The waste tank of a scrubbing robot, 10 litres under up to 15 kPa of suction, needs a bottom that closes it for good, drains it through a 22 mm push-in plug, and guides it as it slides in from behind. From the middle of the tank's front face at its foot, the ABS wall is 3 mm thick, 490 mm across and 179 mm deep with large rear corners, has three 14 mm deep grooves in front at x 0 and ±130, and is stepped inside its foot by 1.5 mm, 3 mm high, save for 16 mm at the middle of the back. Its sides and back lean in by 1 mm for every 5 mm of height. The tank rests on two pads with a channel between them, 81.6 mm wide (104 mm from 142 mm back to the rear) and 16 mm deep, in which a 28 mm wide latch lever hangs on a 3 mm cross pin, 162 mm back and 4.5 mm below the foot; 1,000 are needed a year.

Full suction presses the floor into the tank with about 0.015 × 71,000 = 1,100 N, far more than the water's 98 N. So the 3 mm plate goes in from below and stops on the wall's step, and the suction seats it. A rim laps the wall 8 mm all round for glue, in the same ABS.

Eight ribs, 18 mm high, run front to back. The outermost carry a 71 mm strip over 152 mm and see 3.1 N m, about 13 MPa at mid-span. They ramp down before the front wall and leave a gutter that leads to the 22 mm drain hole. The ramps start only 12 mm from the wall. Started 29 mm from it at the same slope, they would fail: where a rib is only 4 mm high, 2.1 N m would put its crest at about 43 MPa by the same sum, and ABS yields at about 40. From 12 mm the worst place is where a rib is 5 mm high, and there 1.3 N m makes about 25 MPa.

Below, two hollow rails 15.5 mm deep run in the channel with 0.8 mm of play a side. They stand 29.2 mm apart, so the lever hangs between them. The pin's hole is drilled after moulding, 2.95 mm for a press fit. Small feet stand out from the rails' rear ends, 100 mm across, where the channel is wider. The mould needs a slide from the rear to form the room above them.

The part in CadQuery (millimetres):

```python
"""Tank floor. x to the right, y forward, z up; the middle of the tank's front face at its foot lies at (0, -66, 184)."""

from math import atan, degrees, hypot, radians, tan
import cadquery as cq

SIDES = (1, -1)  # right, left
FAR = 900  # beyond everything, for cuts that run right through
WALL, DRAFT, FINE_DRAFT = 3, 1, 0.6  # mouldings
HINGE_PIN_HOLE = 2.95
STRAIGHT = 80
DECK_Z = 168
BASE_HALF = 248
TANK_Z0 = 184
MID_Z1 = 430
MID_HALF = 196
MID_SLOPE = 0.2
SEAM_LEAN = 0.01
RAIL_X = 40
RAIL_FOOT = 50
RAIL_FOOT_L = 14
RAIL_Y0 = -234
CATCH_Y = -228
CATCH_Z = 179.5
CATCH_W = 28
TANK_FRONT_Y = -66
TANK_MOUTH_Y = -130
PLEATS = (-130, 0, 130)
PLEAT_DEPTH = 14
FLOOR_LEDGE = 1.5
FLOOR_LAP = 8
GLUE_GAP = 0.3
FLOOR_RIBS = (26, 62, 100, 160)
FLOOR_RIB_H = 18
GUTTER_Y, RIB_RAMP, BUNG_Y, BUNG_HOLE = -81, 30, -102, 22  # the ribs run out into a gutter along the front, which leads to the drain; it is narrow, so that they are low only where they bend little


def mid_half(z):
    return MID_HALF + (MID_Z1 - z) * MID_SLOPE


def prism(w, h, r, z0, z1, draft, x=0, y=0):
    """A rectangle with corner radius r, drawn from z0 to z1 and narrowing by the draft on its way."""
    section = cq.Sketch().rect(w, h).vertices().fillet(r)
    body = cq.Workplane("XY").placeSketch(section).extrude(abs(z1 - z0), taper=draft)
    if z1 < z0:
        body = body.rotate((0, 0, 0), (1, 0, 0), 180)
    return body.translate((x, y, z0))


def plan(half, z0, z1, draft):
    return prism(2 * half, 2 * half, half - STRAIGHT, z0, z1, draft)


def across(*corners):
    """A section of corners (y, z), drawn right through from side to side."""
    return cq.Workplane("YZ").polyline(corners).close().extrude(FAR, both=True)


def behind(y, z, lean):
    """All behind a cross plane through (y, z) that moves forward by lean for each millimetre down."""
    return across((-FAR, 0), (y + z * lean, 0), (y + (z - FAR) * lean, FAR), (-FAR, FAR))


def pleat_section(wall, grow=0):
    """The corners of a pleat, with all its sides moved outward by grow."""
    front, back = TANK_FRONT_Y + 10, TANK_FRONT_Y - PLEAT_DEPTH - wall
    wide, narrow = 18 + 1.6 * wall, 6 + 0.6 * wall
    slope = (wide - narrow) / (front - back)
    wide += grow * (hypot(1, slope) + slope)
    narrow += grow * (hypot(1, slope) - slope)
    front, back = front + grow, back - grow
    return [(wide, front), (-wide, front), (-narrow, back), (narrow, back)]


def cut_pleats(body, wall, z0=TANK_Z0 - 1, z1=MID_Z1):
    """Grooves that stiffen the tank's front wall against the suction, widening from z0 to z1"""
    groove = (
        cq.Workplane("XY", origin=(0, 0, z0))
        .polyline(pleat_section(wall)).close()
        .workplane(offset=z1 - z0)
        .polyline(pleat_section(wall, abs(z1 - z0) * tan(radians(FINE_DRAFT)))).close()
        .loft(ruled=True)
    )
    for x in PLEATS:
        body = body.cut(groove.translate((x, 0, 0)))
    return body


def tank_room(wall, z0, z1):
    """The room inside the tank between two heights, at a distance from its outer face."""
    room = plan(mid_half(z0) - wall, z0, z1, degrees(atan(MID_SLOPE)))
    return cut_pleats(room.intersect(behind(TANK_FRONT_Y - wall, TANK_Z0, SEAM_LEAN)), wall)


bottom, top, length = DECK_Z + 0.5, TANK_Z0 + WALL, 150

# The plate fits the rebate in the wall's foot, whose ledge it stops on. The wall stays full at the gate
gate = (
    cq.Workplane("XY", origin=(0, -300, TANK_Z0))
    .box(2 * (8 + GLUE_GAP), 100, WALL, centered=(True, False, False))
    .cut(tank_room(WALL + GLUE_GAP, TANK_Z0, top))
)
floor = tank_room(WALL - FLOOR_LEDGE + GLUE_GAP, TANK_Z0, top).cut(gate)

lap = tank_room(WALL + GLUE_GAP, top, top + FLOOR_LAP)  # its rim laps the wall all round
inset = WALL + GLUE_GAP + 1.6
inside = plan(mid_half(top + FLOOR_LAP) - inset, top + FLOOR_LAP, top, FINE_DRAFT)
inside = inside.intersect(behind(TANK_FRONT_Y - inset, top + FLOOR_LAP, -tan(radians(FINE_DRAFT))))
inside = cut_pleats(inside, inset, top + FLOOR_LAP, top)
floor = floor.union(lap.cut(inside))

room = tank_room(WALL + 1, top, top + FLOOR_RIB_H + 1).intersect(
    across(
        (-FAR, top),
        (GUTTER_Y, top),
        (GUTTER_Y, top + 1),
        (GUTTER_Y - RIB_RAMP, top + FLOOR_RIB_H + 1),
        (-FAR, top + FLOOR_RIB_H + 1),
    )
)
for x in (s * x for s in SIDES for x in FLOOR_RIBS):
    rib = (
        cq.Workplane("XY", origin=(x, TANK_MOUTH_Y, top))
        .rect(2.1, 2 * BASE_HALF)
        .extrude(FLOOR_RIB_H, taper=FINE_DRAFT)
    )
    floor = floor.union(rib.intersect(room))

for s in SIDES:
    x, y = s * (RAIL_X + CATCH_W / 2 + 0.6) / 2, RAIL_Y0 + length / 2
    width = RAIL_X - CATCH_W / 2 - 0.6
    foot = cq.Workplane(
        "XY", origin=(s * (RAIL_X - 1 + RAIL_FOOT) / 2, RAIL_Y0 + 3 + RAIL_FOOT_L / 2, bottom)
    ).box(RAIL_FOOT - RAIL_X + 1, RAIL_FOOT_L, 2.5, centered=(True, True, False))
    floor = (
        floor.union(prism(width, length, 3, TANK_Z0, bottom, DRAFT, x, y))
        .cut(prism(width - 4.2, length - 4.2, 1, bottom, TANK_Z0, DRAFT, x, y))
        .union(foot)
    )

drain = cq.Workplane("XY", origin=(0, BUNG_Y, TANK_Z0)).circle(BUNG_HOLE / 2).extrude(WALL)
catch = cq.Workplane("YZ", origin=(25, CATCH_Y, CATCH_Z))
way_in = catch.circle(4 / 2).extrude(RAIL_FOOT - 25)  # way in for the pin
pin_hole = (
    cq.Workplane("YZ", origin=(-RAIL_FOOT, CATCH_Y, CATCH_Z))
    .circle(HINGE_PIN_HOLE / 2)
    .extrude(RAIL_FOOT + 25)
)

result = floor.cut(drain).cut(way_in).cut(pin_hole)
```
